This part holds the motor of a bench robot's base axis and lets a fitter tension its belt. Datum: the motor's axis and mounting face; x points to the driven pulley.

- Motor, below: 60 mm square, 1.75 kg, 50 mm pilot 2 mm high. Its flange is 7 mm thick, with four 5.5 mm holes on a 70 mm circle at 45°. The M5 screws come from the motor's side.
- Base: two ledges level with the motor's face, beyond y = ±32.5, with M5 threads at (±20, ±39).
- Hatch in the base's deck, 18.5 mm above the motor's face, through which motor and plate go in: x = −34.8 and +32.2, y = ±47, corners 6.5 mm in radius. Under it the base is open to front and rear; at the sides the ledges end in lips 2 mm high, at y = ±47.
- Pulley: 36 mm rim, from 5.25 mm above the motor's face.
- The tensioning tool has two hooks, 5.5 mm thick, at (0, ±39).

The motor must shift 1.5 mm in all along x. Net belt pull is 73 N at peak torque. Dry and enclosed. 800 a year.

The plate is flat and needs only an outline, holes and threads, so I laser cut it from S235, tap it and zinc plate it.

Thickness is 5 mm. That gives the motor's M5 screws one diameter of thread, and a 12 mm screw through the 7 mm flange ends flush. It also stays below the pulley, which starts at 5.25 mm.

The outline is 62 x 92 mm with 6 mm corners. It passes the hatch with 1.2 mm in front and 1 mm at each side. On the ledges it has 1 mm to each lip, and no wall in front or behind limits the slide. A 50.3 mm hole centres the motor's pilot and leaves 5.85 mm of metal to the front and rear edges.

Four slots, 5.5 mm wide, lie over the ledge threads and run along x. They let the plate move 0.8 mm each way. Two 6 mm holes at (0, ±39) take the tool's hooks, so the pull is balanced about the belt line and the motor doesn't skew.

The part in build123d (millimetres):

```python
"""J1 motor plate."""

import math
from collections import namedtuple
from build123d import *

J2_X = 100
J2_Z = 320
UPPER = 250
ELBOW = 20
FORE = 250
RANGE = {"J1": (-170, 170), "J2": (-160, 65), "J3": (-51, 225), "J4": (-200, 200), "J5": (-135, 135), "J6": (-360, 360)}
CENTRE = (0, 0)
CLEAR = {3: 3.4, 4: 4.5, 5: 5.5, 6: 6.6, 8: 9}
RELIEF_HALF = 50
J1_LEDGE = 121  # seat of the motor plate
HATCH_SCREWS = [(x, y) for x in (-148, -72) for y in (-52, 52)]
SUMP = (-140, 24, -36, 36)  # opening in the underside, through which a hand reaches the J1 pulley and the harness
SUMP_SCREWS = [(x, y) for x in (-135, -62, 11) for y in (-42, 42)]
PANEL_SCREWS = [(y, z) for y in (-47, 47) for z in (22, 76, 130)]
SHOULDER_WEB = 51
UPPER_WEB = 53
ELBOW_FRONT = 61
FORE_RIM = 33
Servo = namedtuple("Servo", "watts torque side corner pilot pcd screw flange shaft stator brake cap_d cap grams")
SERVO_400 = Servo(400, 1.27, 60, 39.5, 50, 70, 5, 7, 14, 62, 26, 48, 15, 1750)
SERVO_150 = Servo(150, 0.48, 40, 26.8, 30, 46, 3, 5, 8, 62, 15, 26, 22, 850)
SERVO_50 = Servo(50, 0.16, 40, 26.8, 30, 46, 3, 5, 8, 36, 15, 26, 8, 500)
Belt = namedtuple("Belt", "pitch width teeth driven driver height motor plate screw ears")
BELT = {"J1": Belt(3, 9, 110, 56, 35, 11, SERVO_400, 5, 5, [(20, 39), (-20, 39), (-20, -39), (20, -39)]),
        "J2": Belt(3, 9, 115, 40, 40, 11, SERVO_400, 5, 4, [(36.5, 0), (0, 36.5), (-36.5, 0), (-4, -36.5)]),
        "J3": Belt(3, 6, 133, 28, 32, 9.3, SERVO_150, 3, 4, [(27, -6), (-6, 25), (-26.5, -14)]),
        "J4": Belt(2, 6, 107, 60, 46, 9.3, SERVO_50, 3, 3, [(24.5, -15.8), (-9.5, 37.5), (-15, 28)]),
        "J5": Belt(2, 4, 111, 39, 30, 6.3, SERVO_50, 3, 3, [(26.5, 0), (0, 26.5), (-26.5, 0), (0, -26.5)]),
        "J6": Belt(2, 4, 174, 48, 48, 6.3, SERVO_50, 3, 3, [(26, -12), (26, 2), (0, 26.5)])}
POST = 12  # pillars of the J4 motor plate
PANEL_T = 3
LID_T = 2
BOARD_Z = 114
BOARD_HOLES = [(x, y) for x in (-31.5, 31.5) for y in (-12.5, 12.5)]
POWER_AT, SIGNAL_AT, DSUB_AT, AIR_INLETS, EARTH_AT = (-18, 46), (22, 46), (-18, 80), [(14, 80), (32, 80)], (4, 25)


def frame(origin, z, x):
    return Plane(origin=origin, x_dir=x, z_dir=z).location


def slant(angle):
    """A direction in a link's side view."""
    return math.cos(math.radians(angle)), 0, math.sin(math.radians(angle))


X, Y, Z = Vector(1, 0, 0), Vector(0, 1, 0), Vector(0, 0, 1)


def pitch_radius(belt, teeth):
    return teeth * belt.pitch / math.tau


def centres(belt):
    """The distance between the pulleys at which the belt is taut."""
    r1, r2, c = pitch_radius(belt, belt.driven), pitch_radius(belt, belt.driver), 100
    for _ in range(8):
        a = math.asin((r1 - r2) / c)
        c = (belt.pitch * belt.teeth - r1 * (math.pi + 2 * a) - r2 * (math.pi - 2 * a)) / (2 * math.cos(a))
    return c


BELT_SLANT, FOLD = {"J2": 224.5, "J3": 268.5}, RANGE["J3"][1] + 1
STAGE = {"J1": frame((0, 0, J1_LEDGE), Z, -X), "J2": frame((J2_X, -SHOULDER_WEB, J2_Z), -Y, slant(BELT_SLANT["J2"])),
         "J3": frame((0, -UPPER_WEB, UPPER), -Y, slant(BELT_SLANT["J3"])), "J4": frame((ELBOW_FRONT - POST - BELT["J4"].plate, 0, ELBOW), X, -Z) * Rot(0, 0, 14.2),
         "J5": frame((FORE, -FORE_RIM, 0), -Y, -X), "J6": frame((FORE, FORE_RIM, 0), Y, slant(189.5))}
SOCKETS_FACE = {"J1": X, "J2": slant(155), "J3": slant(FOLD), "J4": Z, "J5": slant(135), "J6": Z}
MOTOR = {j: frame((at * Pos(centres(BELT[j]), 0, 0)).position, at.z_axis.direction, SOCKETS_FACE[j]) for j, at in STAGE.items()}


def ring(pcd, count, start=0, at=CENTRE):
    turns = [math.radians(start + 360 * k / count) for k in range(count)]
    return [(at[0] + pcd / 2 * math.cos(t), at[1] + pcd / 2 * math.sin(t)) for t in turns]


def box(u0, u1, v0, v1, r=0):
    return [(u0 + r, v0 + r, r), (u1 - r, v0 + r, r), (u1 - r, v1 - r, r), (u0 + r, v1 - r, r)]


def disc(at, d):
    return [(*at, d / 2)]


def arcs(outline):
    """Each circle with the angle of the outward normal where its arc starts, and the arc's sweep."""
    normals = [math.atan2(b[1] - a[1], b[0] - a[0]) - math.acos((a[2] - b[2]) / math.dist(a[:2], b[:2])) for a, b in zip(outline, [*outline[1:], outline[0]])]
    return [(*c, normals[k - 1], (normals[k] - normals[k - 1]) % math.tau - math.tau * (c[2] < 0)) for k, c in enumerate(outline)]


def face_of(outline):
    if len(outline) == 1:
        return Face(Wire.make_circle(outline[0][2], Plane((*outline[0][:2], 0))))
    spans = [[Vector(u + r * math.cos(a + sweep * f), v + r * math.sin(a + sweep * f)) for f in (0, 0.5, 1)] for u, v, r, a, sweep in arcs(outline)]
    edges = []
    for span, following in zip(spans, [*spans[1:], spans[0]]):
        if (span[0] - span[2]).length > 1e-6:
            edges.append(Edge.make_three_point_arc(*span))
        edges.append(Edge.make_line(span[2], following[0]))
    return Face(Wire(edges))


def plate_outline(joint):
    """A motor plate, in its motor's coordinates."""
    if joint == "J1":
        return box(-31, 31, -46, 46, 6)
    if joint == "J2":
        return disc(CENTRE, 85)
    ears = [(*e, BELT[joint].screw + 1.7) for e in BELT[joint].ears]
    a, b, c, d = [(*p, 4) for p in ring(SERVO_50.pcd, 4, 45)]
    return {"J3": [ears[0], a, *ears[1:], c, d], "J4": [ears[0], a, *ears[1:], c], "J5": [ears[0], a, *ears[1:3], c, ears[-1]],
            "J6": [*ears[:2], (14, 14, 4.3), ears[2], b, (-10, -10, 10), d]}[joint]


def motor_bolts(joint):
    motor = BELT[joint].motor
    return ring(motor.pcd, 4, 45) if motor.side > 40 else ring(motor.pcd, 2, 135 if joint == "J6" else 45)


def slots(joint):
    """The belt is tensioned by sliding the motor's plate along these."""
    way, belt = (MOTOR[joint].inverse() * STAGE[joint]).x_axis.direction * 0.8, BELT[joint]
    return [[(u + s * way.X, v + s * way.Y, CLEAR[belt.screw] / 2) for s in (-1, 1)] for u, v in belt.ears]


POWER_D, SIGNAL_D, AIR_D, DSUB_PITCH = 32, 28, 8, 25
DSUB_SCREWS, BOARD_POSTS = ring(DSUB_PITCH, 2, at=DSUB_AT), [(y, BOARD_Z + z) for y, z in BOARD_HOLES]
Flat = namedtuple("Flat", "thickness outline openings threads")
SHEET = {f"{j} motor plate": Flat(b.plate, plate_outline(j), [disc(CENTRE, b.motor.pilot + 0.3), *slots(j)], {b.motor.screw: motor_bolts(j)}) for j, b in BELT.items()}
SHEET["J1 motor plate"].openings.extend(disc((0, y), 6) for y in (-39, 39))  # for the hooks of the belt tensioner
SHEET["Base cover"] = Flat(LID_T, box(-158, -61, -57, 57, 8), [disc(p, CLEAR[3]) for p in HATCH_SCREWS], {})
SHEET["Bottom plate"] = Flat(LID_T, box(SUMP[0] - 5, SUMP[1] + 5, 2 - RELIEF_HALF, RELIEF_HALF - 2, 8), [disc(p, CLEAR[3]) for p in SUMP_SCREWS], {})
SHEET["Connector plate"] = Flat(PANEL_T, box(-53, 53, 10, 142, 5),
                                [disc(POWER_AT, POWER_D + 0.3), disc(SIGNAL_AT, SIGNAL_D + 0.3), box(DSUB_AT[0] - 9.5, DSUB_AT[0] + 9.5, DSUB_AT[1] - 5.5, DSUB_AT[1] + 5.5, 2),
                                 *(disc(p, AIR_D + 0.3) for p in AIR_INLETS), *(disc(p, CLEAR[4]) for p in PANEL_SCREWS), *(disc(p, CLEAR[3]) for p in BOARD_POSTS)],
                                {3: DSUB_SCREWS, 4: [EARTH_AT]})
name = "J1 motor plate"

thickness, outline, openings, threads = SHEET[name]
with BuildPart() as sheet:
    with BuildSketch():
        add(face_of(outline))
        add([face_of(o) for o in [*openings, *(disc(p, d) for d, spots in threads.items() for p in spots)]], mode=Mode.SUBTRACT)
    extrude(amount=thickness)

result = sheet.part
```
